This box shields a rover's computer and motor electronics from rain and mud. It hangs inside the right side frame and opens toward the crop. Origin: middle of the open face; x forward, y up, z out.

- Frame: behind z = -60. Four M4 screws from above at x = ±73, ±89, z = -48.
- Frame nuts reach 11 mm in at (-82.5, 15.5), (82.5, -0.5), (0, -26.5) and (32, -26.5). A 28 mm pivot at (-82.5, -42.5) reaches 8 mm in, and its nut, 15 across, 20 mm. When the suspension is trimmed, both rise by up to 11.6 mm.
- Cover: M3 at (±84, ±19); 2 mm gasket, squeezed 30%.
- Board tray: M3 at (±74, ±22), z = -17.
- Computer: M2.5 on 48 x 33 about (-10, -1), z = -39; its 4 W leave through a 16 mm plug to the frame.
- Rear wall: M20 gland at y = -3, z = -30; 6.35 mm antenna jack at y = 20.5, z = -34; 4 mm lead at y = -10.5, z = -6.3.
- Three 4 mm motor leads from below at x = 0 and ±40, z = -6.3, fitted with plugs on.
- 50 a year; no mould.

Frame nuts and the pivot push into the back of this box, so it needs pockets and steps that would be dear to mould at 50 a year. I print it in PA12, 190 x 61 x 60, with 2 mm walls.

Two round pockets, 17 across and 11.5 deep, take the upper nuts. A step 12.5 deep along the lower back clears the other two and the pivot, and a deeper one of 22 clears the pivot's nut, even with both fully raised. All are closed toward the inside, so no water enters.

At the rim, four stops stand 1.4 proud and set the gasket's squeeze. The motor leads enter through 7 mm notches open to the rim, so each slides in with its plug on and a grommet round it. A similar notch in the rear wall takes the fourth lead.

The wall is 4 thick round the 20.2 gland hole. Posts inside carry tray and computer, with holes for melted-in inserts. A 16.4 hole behind the computer lets the heat plug reach the frame.

The part in build123d (millimetres):

```python
"""Right box."""

from build123d import *

SIDES = (-1, 1)  # the two ways along an axis
CARRIER_T = 5
CARRIER_TOP = 230
TAB_HOLE_IN = 12
TAB_HOLES = (-89, -73, 73, 89)
POST_PITCH = 165
REAR_PIN_Z = 210
FRONT_DROP = 16
PIN_NUT_L = 10.5
ENTRY_D = 20
ENTRY_WALL = 4
JACK_AT = (20.5, -34)
JACK_HOLE_D = 6.5
BOX_L, BOX_H, BOX_DEPTH, WALL = 190, 61, 60, 2
BOX_Z = CARRIER_TOP - CARRIER_T - BOX_H / 2
LID_GAP = 1.4
LID_HOLES, LID_STOP_D, NOTCH_W = [(x, y) for x in (-84, 84) for y in (-19, 19)], 6.4, 7
TRAY_L = 157
TRAY_Z = -17
TRAY_HOLES = [(x, y) for x in (-74, 74) for y in (-22, 22)]
PLUG_PITCH, PLUG_Z, TRUNK_AT, USB_Y = 20, -6.3, (-3, -30), -10.5
BATTERY_L = 136
BATTERY_BACK = -45.5
BATTERY_PLAY = 1.5
FINGER_GAP = 34
COMPUTER_AT = (-10, -1)
COMPUTER_Z = -39
COMPUTER_HOLES = [(x, y) for x in (-24, 24) for y in (-16.5, 16.5)]
HEAT_BOSS_D = 16
CUT = Mode.SUBTRACT


def block(xs, ys, zs, mode=Mode.ADD):
    with Locations((sum(xs) / 2, sum(ys) / 2, sum(zs) / 2)):
        Box(abs(xs[1] - xs[0]), abs(ys[1] - ys[0]), abs(zs[1] - zs[0]), mode=mode)


def peg(d, start, way, length, mode=Mode.ADD):
    with Locations(Plane(start, z_dir=way)):
        Cylinder(d / 2, length, align=(Align.CENTER, Align.CENTER, Align.MIN), mode=mode)


def pegs(d, points, z0, z1, mode=Mode.ADD):
    with Locations(*[(x, y, (z0 + z1) / 2) for x, y in points]):
        Cylinder(d / 2, abs(z1 - z0), mode=mode)


def holes(d, points, z0, z1):
    pegs(d, points, z0, z1, CUT)


def moved(points, by):
    return [(x + by[0], y + by[1]) for x, y in points]


LEAD_HOLES = {-1: [k * PLUG_PITCH for k in (-2, 0, 2, 1)], 1: [k * PLUG_PITCH for k in (2, 0, -2)]}  # 1 is this box: front, middle and rear motor; -1 is the rover's left box, which has a soil sensor too


def box_shell(side):
    """The tub, with what this box (side 1) shares with the rover's left one (side -1), which holds the battery."""
    rear, l, h, back = -side, BOX_L / 2, BOX_H / 2, -BOX_DEPTH
    nuts = [(rear * POST_PITCH / 2, REAR_PIN_Z - BOX_Z), (-rear * POST_PITCH / 2, REAR_PIN_Z - FRONT_DROP - BOX_Z)]
    with BuildPart() as box:
        block((-l, l), (-h, h), (back, 0))
        block((WALL - l, l - WALL), (WALL - h, h - WALL), (back + WALL, 0), CUT)
        block((-rear * 50, rear * l), (-h, 18 - h), (back, BATTERY_BACK))  # room for the pivots
        block((rear * 71, rear * l), (-h, 12 - h), (back, back + 24))
        block((-rear * 48, rear * l), (-h, 16 - h), (back, BATTERY_BACK - WALL), CUT)
        block((rear * 73, rear * l), (-h, 10 - h), (back, back + 22), CUT)
        pegs(21, nuts, back, back + PIN_NUT_L + 1 + WALL)  # round the pockets for the two upper frame nuts
        for end in SIDES:
            block((end * 68.5, end * l), (h - 8.5, h), (back, back + 18))  # for the frame's four screws
            for up in SIDES:
                block((end * (BATTERY_L / 2 + BATTERY_PLAY), end * TRAY_L / 2), (up * FINGER_GAP / 2, up * h), (TRAY_Z - 9, TRAY_Z))  # posts for the tray; fingers and leads pass between them
                block((end * 79.5, end * l), (up * 15, up * h), (-10, 0))  # lid corners
        peg(32, (rear * l, *TRUNK_AT), (-rear, 0, 0), ENTRY_WALL)
        holes(17, nuts, back, back + PIN_NUT_L + 1)
        pegs(LID_STOP_D, LID_HOLES, 0, LID_GAP)  # the cover seats here, with its gasket squeezed 30%
        holes(4, LID_HOLES, -8, LID_GAP)
        holes(4, TRAY_HOLES, TRAY_Z - 9, TRAY_Z)
        for x in TAB_HOLES:
            peg(5, (x, h, back + TAB_HOLE_IN), (0, -1, 0), 7, CUT)
        for x in LEAD_HOLES[side]:
            peg(NOTCH_W, (x, -h, PLUG_Z), (0, 1, 0), WALL, CUT)
            block((x - NOTCH_W / 2, x + NOTCH_W / 2), (-h, WALL - h), (PLUG_Z, 0), CUT)
        peg(ENTRY_D + 0.2, (rear * l, *TRUNK_AT), (-rear, 0, 0), ENTRY_WALL, CUT)
    return box.part


COMPUTER_BOLTS = moved(COMPUTER_HOLES, COMPUTER_AT)

l, h = BOX_L / 2, BOX_H / 2
with BuildPart() as box:
    add(box_shell(1))
    for x, y in COMPUTER_BOLTS:
        pegs(7.5, [(x, y)], BATTERY_BACK - 1 if y < 0 else WALL - BOX_DEPTH, COMPUTER_Z)
    holes(3.5, COMPUTER_BOLTS, COMPUTER_Z - 5, COMPUTER_Z)
    holes(HEAT_BOSS_D + 0.4, [COMPUTER_AT], -BOX_DEPTH, WALL - BOX_DEPTH)
    peg(NOTCH_W, (-l, USB_Y, PLUG_Z), (1, 0, 0), WALL, CUT)
    block((-l, WALL - l), (USB_Y - NOTCH_W / 2, USB_Y + NOTCH_W / 2), (PLUG_Z, 0), CUT)
    peg(JACK_HOLE_D, (-l, *JACK_AT), (1, 0, 0), WALL, CUT)
    for up in SIDES:  # shallow groove near the rear end, not a joint
        block((11.5 - l, 12.5 - l), (up * h, up * (h - 0.6)), (-BOX_DEPTH, 0), CUT)

result = box.part
```
